- One of 43 like sheets that, with an end sheet, form the 22 mm stator stack of a two-phase stepping motor: 1.8° a step, 0.48 N·m holding.
- All sizes are from the motor's axis. The rotor is 25.9 mm across, with 50 teeth and an air gap of 0.05 mm. Both end caps centre in the stator's 26 H6 bore.
- The outside matches caps 42 mm square, their corners cut by a 54 mm circle.
- Four M3 tie screws pass through on a 31 mm square.
- Eight coils, each 2.8 mm thick beside its pole and 2.8 mm long radially, sit on liners of 0.68 mm. The winding needle needs a 1.5 mm opening.
- The stack is honed, painted and wound as one block before the caps hold it.
- 2,150,000 a year.

Over two million sheets a year call for a progressive die, in 0.5 mm M400-50A. Eight poles stand 45° apart, which is 6.25 rotor pitches, so neighbours differ by the quarter pitch that makes one step. Each carries six teeth at 7.1°, just under the rotor's 7.2°, to soften the detent.

The tooth gaps are 1 mm wide and 0.7 deep. The shoes' backs lie 14.5 mm from the axis and leave webs of 1.3 and 0.9 mm behind those gaps; thinner webs saturate sooner. The poles are 4.5 mm wide, the yoke 2.1 mm at its flats, and the slots open by 1.55 mm for the needle.

The block must hold before any screw does. Eight half-sheared dimples, 2 mm across and 0.25 high, press 0.02 mm tight into the next sheet. They sit beside the 3.4 mm tie holes, out in the corners where there is steel to spare. The bore is honed to H6 once the sheets are stacked.

CAD program (FreeCAD, mm):

```python
"""Stator lamination."""

import math

import FreeCAD as App
import Part
from FreeCAD import Vector

FRAME = 42
CORNER_D = 54  # the circle that cuts the frame's corners
CORNER_BLEND = 1.5
SCREW_SQUARE = 31  # NEMA 17
SHEET = 0.5
POLES = 8
POLE_PITCH = 360 / POLES
BORE_D = 26  # honed to H6
POLE_W = 4.5
YOKE = 18.9  # from the axis to the yoke's inner flats
SHOE = 14.5  # from the axis to the backs of the pole shoes, which leaves webs of 1.3 and 0.9 behind the tooth gaps
NEEDLE_W = 1.55  # opening of a winding slot
SLOT_CORNER = 0.3
POLE_TEETH = 6
POLE_TOOTH_PITCH = 7.1  # a little under the rotor's, to soften the detent
POLE_GAP_W = 1
POLE_GAP_DEEP = 0.7
TIE_HOLE_D = 3.4
DIMPLE_D = 2  # half-sheared pegs that lock sheet to sheet
DIMPLE_H = 0.25
DIMPLE_TIGHT = 0.02
STATOR_DIMPLE_R = 22.5
STATOR_DIMPLE_ANGLE = 12  # to each side of a tie hole
ORIGIN = Vector(0, 0, 0)
Z = Vector(0, 0, 1)


def polar(radius, degrees):
    return radius * math.cos(math.radians(degrees)), radius * math.sin(math.radians(degrees))


def turned(point, degrees):
    cos, sin = polar(1, degrees)
    return point[0] * cos - point[1] * sin, point[0] * sin + point[1] * cos


SCREWS = [(x * SCREW_SQUARE / 2, y * SCREW_SQUARE / 2) for x, y in ((1, 1), (-1, 1), (-1, -1), (1, -1))]
SLOT_ANGLES = [(k + 0.5) * POLE_PITCH for k in range(POLES)]
POLE_GAP_ANGLES = [k * POLE_PITCH + (n - (POLE_TEETH - 2) / 2) * POLE_TOOTH_PITCH for k in range(POLES) for n in range(POLE_TEETH - 1)]
STATOR_DIMPLES = [polar(STATOR_DIMPLE_R, 45 + 90 * k + side * STATOR_DIMPLE_ANGLE) for k in range(4) for side in (1, -1)]


def fillet_upright(solid, radius):
    """Round all the edges that run through the sheet."""
    return solid.makeFillet(radius, [e for e in solid.Edges if e.BoundBox.ZLength > SHEET / 2])


def frame_plate():
    square = Part.makeBox(FRAME, FRAME, SHEET, Vector(-FRAME / 2, -FRAME / 2, 0))
    plate = square.common(Part.makeCylinder(CORNER_D / 2, SHEET))
    return fillet_upright(plate, CORNER_BLEND)


def slot_corners():
    """One side of the winding slot that lies on +X, from the shoe to the slot's far corner."""
    cos, sin = polar(1, POLE_PITCH / 2)
    side = POLE_W / 2
    return [(SHOE, (SHOE * sin - side) / cos), turned((YOKE, -side), POLE_PITCH / 2), (YOKE / cos, 0)]


def both_sides(corners):
    return [(x, -y) for x, y in corners if y] + corners[::-1]


def winding_slot():
    points = [Vector(x, y, 0) for x, y in both_sides(slot_corners())]
    pocket = Part.Face(Part.makePolygon(points + points[:1])).extrude(Z * SHEET)
    opening = Part.makeBox(4, NEEDLE_W, SHEET, Vector(BORE_D / 2 - 2, -NEEDLE_W / 2, 0))
    return fillet_upright(pocket, SLOT_CORNER).fuse(opening)


def pole_gap():
    """The round-bottomed gap between two teeth that lies on +X, open to the bore."""
    inner = BORE_D / 2 - 1
    bottom = BORE_D / 2 + POLE_GAP_DEEP
    side = POLE_GAP_W / 2
    a = Vector(inner, -side, 0)
    b = Vector(bottom - side, -side, 0)
    c = Vector(bottom - side, side, 0)
    d = Vector(inner, side, 0)
    wire = Part.Wire([
        Part.LineSegment(a, b).toShape(),
        Part.Arc(b, Vector(bottom, 0, 0), c).toShape(),
        Part.LineSegment(c, d).toShape(),
        Part.LineSegment(d, a).toShape(),
    ])
    return Part.Face(wire).extrude(Z * SHEET)


def stator_plate():
    slot = winding_slot()
    gap = pole_gap()
    plate = frame_plate().cut(Part.makeCylinder(BORE_D / 2, SHEET))
    plate = plate.cut([slot.rotated(ORIGIN, Z, a) for a in SLOT_ANGLES])
    plate = plate.cut([gap.rotated(ORIGIN, Z, a) for a in POLE_GAP_ANGLES])
    return plate.cut([Part.makeCylinder(TIE_HOLE_D / 2, SHEET, Vector(x, y, 0)) for x, y in SCREWS])


pegs = [Part.makeCylinder((DIMPLE_D + DIMPLE_TIGHT) / 2, SHEET, Vector(x, y, DIMPLE_H)) for x, y in STATOR_DIMPLES]
dimples = [Part.makeCylinder(DIMPLE_D / 2, DIMPLE_H, Vector(x, y, 0)) for x, y in STATOR_DIMPLES]

sheet = stator_plate().fuse(pegs).removeSplitter()
sheet = sheet.cut(dimples)

result = sheet
Part.show(result)
```
